Close the front of the actuator's tube and guide its push rod. Distances are from the tube's front end, in mm.

The tube is D-shaped: 17 radius on one side, 34 high, with a flat 24.5 from the axis on the other side, 3 mm corners and slightly curved flanks. Ribs inside it come no nearer the axis than 13.9. In the flat, 6.5 back from the end, is a 3.3 hole for an ST4.2 button-head tapping screw.

The rod is anodised aluminium, 25 across, and slides through on the tube's axis at 3 to 4 mm/s. At full reach, friction at its front pin presses it sideways on the guide with about 70 N. With the rod drawn in, the end piece on it stops 30 ahead.

There will be lint and dust, and no oil can be added in service. Volume: 60,000.

The rod has to slide dry for years on this part, so it is acetal, and one moulding can be both cap and bearing.

A skirt 13 mm deep and 1.8 mm thick goes over the tube. It has 0.2 mm of room at its mouth and closes to under 0.1 mm at the end, so draft does the centring. A 4.5 mm hole in the flat side takes the screw; it is the only feature that needs a side core.

The end plate is 3 mm thick, too short for a guide alone. I add a 2.5 mm collar in front and a 3 mm sleeve behind, 27.6 mm outside, which just passes the tube's ribs. Together they make a bore 8.5 mm long. Its draft lets the rod bear at the front end first; even on 2 mm of length, 70 N gives only about 1.4 MPa, which dry acetal takes at this speed.

The bore narrows from 25.5 mm inside to 25.3 mm at the front. The tight end is outermost, where its gap of 0.15 mm all round holds back tufts of lint. Single fibres and fine dust still pass, but the dry bore has no oil to bind them.

The part in CadQuery (millimetres):

```python
"""Front cap."""

from math import radians, sqrt, tan
import cadquery as cq

FINE_DRAFT = 0.6
TUBE_D = (17, 17, 24.5, 85, 3)
GUIDE_R = 13.8
CAP_SKIRT, CAP_WALL, CAP_PLATE, CAP_COLLAR, CAP_SCREW_Z = 13, 2, 3, 2.5, -6.5
CAP_SCREW_HOLE = 4.5
ROD_D = 25


def d_section(size, grow=0):
    """A D outline about the rod's axis, with its flat toward -X."""
    reach, height, flat, flank, corner = (v + grow for v in size)
    # the corner's centre, seen from the flank's centre
    across, up = corner - flat, sqrt((flank - corner) ** 2 - (flat - corner) ** 2)
    ratio = flank / (flank - corner)
    rise = height - flank + up
    x, y = across * ratio, height - flank + up * ratio
    return (
        cq.Workplane("XY")
        .moveTo(0, -height)
        .threePointArc((reach, 0), (0, height))
        .tangentArcPoint((x, y), relative=False)
        .tangentArcPoint((-flat, rise), relative=False)
        .lineTo(-flat, -rise)
        .tangentArcPoint((x, -y), relative=False)
        .tangentArcPoint((0, -height), relative=False)
        .close()
        .val()
    )


def tapered_d(grow, start, end):
    """The tube's outline, grown at `start` and drafted from there to `end`."""
    sections = [
        d_section(TUBE_D, grow - (z - start) * tan(radians(FINE_DRAFT))).moved(
            cq.Location((0, 0, z))
        )
        for z in (start, end)
    ]
    return cq.Workplane(obj=cq.Solid.makeLoft(sections, True))


def cap_room():
    """The tube's seat in the front cap, and the guide of the rod."""
    # a sleeve lengthens the guide
    sleeve = cq.Workplane("XY", origin=(0, 0, -3)).circle(GUIDE_R).extrude(3)
    guide = cq.Solid.makeCone(
        ROD_D / 2 + 0.24,
        ROD_D / 2 + 0.15,
        CAP_PLATE + CAP_COLLAR + 3,
        pnt=cq.Vector(0, 0, -3),
    )
    return tapered_d(0.2, -CAP_SKIRT, 0).cut(sleeve).union(cq.Workplane(obj=guide))


collar, top = ROD_D / 2 + 1.2, CAP_PLATE + CAP_COLLAR
cap = tapered_d(CAP_WALL, -CAP_SKIRT, CAP_PLATE).faces(">Z").edges().fillet(1)
cap = cap.union(
    cq.Workplane("XZ")
    .moveTo(collar + CAP_COLLAR, CAP_PLATE)
    .lineTo(0, CAP_PLATE)
    .lineTo(0, top)
    .lineTo(collar, top)
    .radiusArc((collar + CAP_COLLAR, CAP_PLATE), -3.5)
    .close()
    .revolve(360, (0, 0, 0), (0, 1, 0))
)
cap = cap.cut(cap_room())
cap = cap.cut(
    cq.Workplane("YZ", origin=(-TUBE_D[2], 0, CAP_SCREW_Z))
    .circle(CAP_SCREW_HOLE / 2)
    .extrude(-(CAP_WALL + 1))
)

result = cap
```
